The control box of a hydraulic power pack hangs upright beside the motor. Needed is the support between the box and the steel plate under the pack.

- Datum: the point on that plate below the middle of the box. x runs toward the box's cable glands.
- The box has four M4 fixing points, at x = ±110 and at heights of 47 and 111 mm. Its ears are 3 mm thick, with 4.5 mm through holes.
- Box and contents weigh about 2 kg.
- The motor stands 26 mm behind the support. It makes the rear hard to reach at x = -110, but ends before x = 110.
- A single gland at the other end, for the earth wire, leaves 12 mm in front of the lower ear there.
- With cables fitted, the screws at the glands' end can't be reached from the box's side. The wired box must still come off for service.
- Height available: 150 mm. The plate runs from x = -177 to 128.
- Dry, indoors.
- 500 a year.

Access to the screws decides the holes. At x = -110 the motor makes a nut hard to hold, so the two holes there are tapped M4 and the screws go in from the box's side. They are M4 x 8 with hexagon heads, 10.8 mm long in all, so they pass under the earth wire's gland and take an open spanner. At x = 110 the cables are in the way in front, but the rear is open past the motor. These two holes are 4.5 mm clearance holes, and their bolts are undone from behind. Each has a nut on the ear, which a 3 mm thick spanner holds from the box's end, through the 3.6 mm between ear and glands. The wired box then comes off with its cables in place.

The bracket is a flat piece of 4 mm S235, laser-cut to 246 x 139 mm. That thickness gives an M4 thread more than five turns, so no weld nuts are needed. A 2 kg box asks for nothing stronger.

It stands on its long edge and is welded to the plate, which saves a folded foot and its bolts. Its top stays 11 mm under the height limit. It is powder coated with the plate.

CAD program (FreeCAD, mm):

```python
"""Box bracket, lying flat: x runs as in the brief, y points up and z away from the box.

The origin is the middle of the face that the box sits on, at x = -2 and 69.5 mm above the brief's datum.
BRACKET_X, BRACKET_TOP and BOX_AT count from the machine's middle on the floor, 11 mm below the plate's top.
"""

import FreeCAD as App
import Part
from FreeCAD import Vector

SIDES = (-1, 1)
CLEAR = {3: 3.4, 4: 4.5, 5: 5.5, 6: 6.6, 8: 9, 10: 11, 12: 12.2}  # screw holes; M12 is a close fit
BASE_T = 6
PLATE_T = 5
BRACKET_X, BRACKET_T, BRACKET_TOP = (332, 578), 4, 150
BOX_AT = (457, 100, 90)
BOX_EARS = (220, 64)
PLATE_TOP = BASE_T + PLATE_T


def plate(length, width, thickness, holes=()):
    """A flat piece that lies on z = 0, with holes (x, y, diameter)."""
    part = Part.makeBox(length, width, thickness, Vector(-length / 2, -width / 2, 0))
    for x, y, d in holes:
        part = part.cut(Part.makeCylinder(d / 2, thickness + 2, Vector(x, y, -1)))
    return part


def corners(length, width):
    return [(a * length / 2, b * width / 2) for a in SIDES for b in SIDES]


x, z = BOX_AT[0] - sum(BRACKET_X) / 2, BOX_AT[2] - (BRACKET_TOP + PLATE_TOP) / 2

result = plate(
    BRACKET_X[1] - BRACKET_X[0],
    BRACKET_TOP - PLATE_TOP,
    BRACKET_T,
    [(x + a, z + b, 4 if a < 0 else CLEAR[4]) for a, b in corners(*BOX_EARS)],  # M4
)
Part.show(result)
```
